Carries the bristles of a robot's side brush, just above the floor. 400,000 a year, two to each robot.

Datum: the floor, on the brush axis.

- Drive: a 4.5 mm hexagon that ends 7 mm up, below a round spindle that ends 12.2 mm up. One 2.2 mm tapping screw enters the hexagon from below; users undo it to change the brush.
- Six bought tufts, 2.5 mm thick at the root and 46 mm long as fitted, each held by a wire anchor that bites into its hole. Tips must sweep a circle of 110 mm and press on the floor.
- The hub turns in a recess 37 mm across that flares to 46.5 mm at its mouth; its ceiling is 13.5 mm up.
- Floor edges 3 mm high must pass underneath, screw included.
- 169 rpm, and 89 mN m when a tuft jams.

The tufts set the geometry. They start 9 mm from the axis, 8.1 mm up, and droop by 18°. Left free, their tips would end 46 × sin 18° - 8.1 = 6 mm below the floor, so the floor bends them and they press on it.

I mould the hub in PA6, tough enough for wire anchors to bite without splitting it. The six holes slope outward in six directions and would need six slides, so they are drilled afterwards in a jig, 2.4 mm wide. Each has its own block, 4.3 mm wide; between the blocks the hub is hollow, to save plastic. The blocks are moulded solid, three times as thick as the 1.4 mm wall, so they set the cooling time and may sink a little.

A hexagonal socket takes the torque, so the screw only keeps the hub on. Its head sits in a counterbore, above the lowest face. That face is 3.2 mm up in the middle and 3.9 mm at the rim, which clears the 3 mm edge. At 31 mm across, the hub leaves 3 mm to the recess for hair and bristles.

The model, in CadQuery:

```python
"""Brush hub."""

import math
import cadquery as cq

THIN = 1.4  # inner mouldings
DRAFT = 1
FINE = 0.6  # draft of ribs, bosses and bores
SMALL_CLEAR = 2.4
TUFTS = 6
HUB_D, HUB_Z0, HUB_Z1, HEX, HEX_Z = 31, 3.2, 12, 4.5, 7
HUB_CROWN_R, HUB_RIM_Z = 9, 3.9
TUFT_D, TUFT_ROOT, TUFT_Z, TUFT_DROOP = 2.4, 9, 8.1, 18
HUB_SEAT = HEX_Z - 1.6  # under the screw's head


def turned(points):
    """A body of revolution about z through (radius, height) points."""
    return cq.Workplane("XZ").polyline(points).close().revolve(360, (0, 0, 0), (0, 1, 0))


def boss(d, z0, z1, draft=FINE):
    """A round post, d across at z0, that narrows toward z1."""
    tip = d / 2 - abs(z1 - z0) * math.tan(math.radians(draft))
    return turned([(0, z0), (d / 2, z0), (tip, z1), (0, z1)])


def bore(d, z0, z1):
    """A cored hole, d across."""
    return cq.Workplane("XY", origin=(0, 0, z0)).circle(d / 2).extrude(z1 - z0)


def hexagon_pocket(flats, z0, z1, draft=FINE):
    """A hexagon, measured over its flats at the mouth z0, that narrows down to z1."""
    mouth = cq.Plane(origin=(0, 0, z0), xDir=(1, 0, 0), normal=(0, 0, -1))
    return cq.Workplane(mouth).polygon(6, flats / math.cos(math.radians(30))).extrude(z0 - z1, taper=draft)


def brush_hub_blank():
    hub = boss(HUB_D, HUB_Z1, HUB_RIM_Z, DRAFT).faces("<Z").edges().fillet(0.6)
    hub = hub.union(
        turned([(0, HUB_Z0), (HUB_CROWN_R, HUB_Z0), (HUB_CROWN_R + 2, HUB_RIM_Z), (0, HUB_RIM_Z)])
    )

    # a block for each tuft
    blocks = (
        cq.Workplane("XY", origin=(0, 0, HUB_Z0))
        .polarArray(12, 0, 360, TUFTS)
        .rect(9.4, 4.3)
        .extrude(TUFT_Z + 2.2 - HUB_Z0, taper=FINE)
    )
    cavity = boss(HUB_D - 2 * THIN, HUB_Z1, HUB_RIM_Z + 1.2, DRAFT).cut(blocks)
    hub = hub.cut(cavity).union(boss(8.2, HUB_Z0 + 1, HUB_Z1))

    r, lead_in = (HEX + 0.2) / 2, 0.6
    mouth = turned(
        [(0, HUB_Z1), (r + lead_in, HUB_Z1), (r, HUB_Z1 - lead_in), (r, HUB_Z1 - 0.7), (0, HUB_Z1 - 0.7)]
    )
    return (
        hub.cut(hexagon_pocket(HEX + 0.15, HUB_Z1, HEX_Z))
        .cut(mouth)
        .cut(bore(4.8, HUB_Z0, HUB_SEAT))  # the hexagon carries the torque; the screw only keeps the hub on
        .cut(bore(SMALL_CLEAR, HUB_SEAT, HEX_Z))
    )


def make_brush_hub():
    hub = brush_hub_blank()
    droop = math.radians(TUFT_DROOP)
    root = cq.Plane(
        origin=(TUFT_ROOT, 0, TUFT_Z), xDir=(0, 1, 0), normal=(math.cos(droop), 0, -math.sin(droop))
    )
    tuft = cq.Workplane(root).circle(TUFT_D / 2).extrude(HUB_D / 2)
    for k in range(TUFTS):
        hub = hub.cut(tuft.rotate((0, 0, 0), (0, 0, 1), 360 * k / TUFTS))
    return hub


result = make_brush_hub()
```
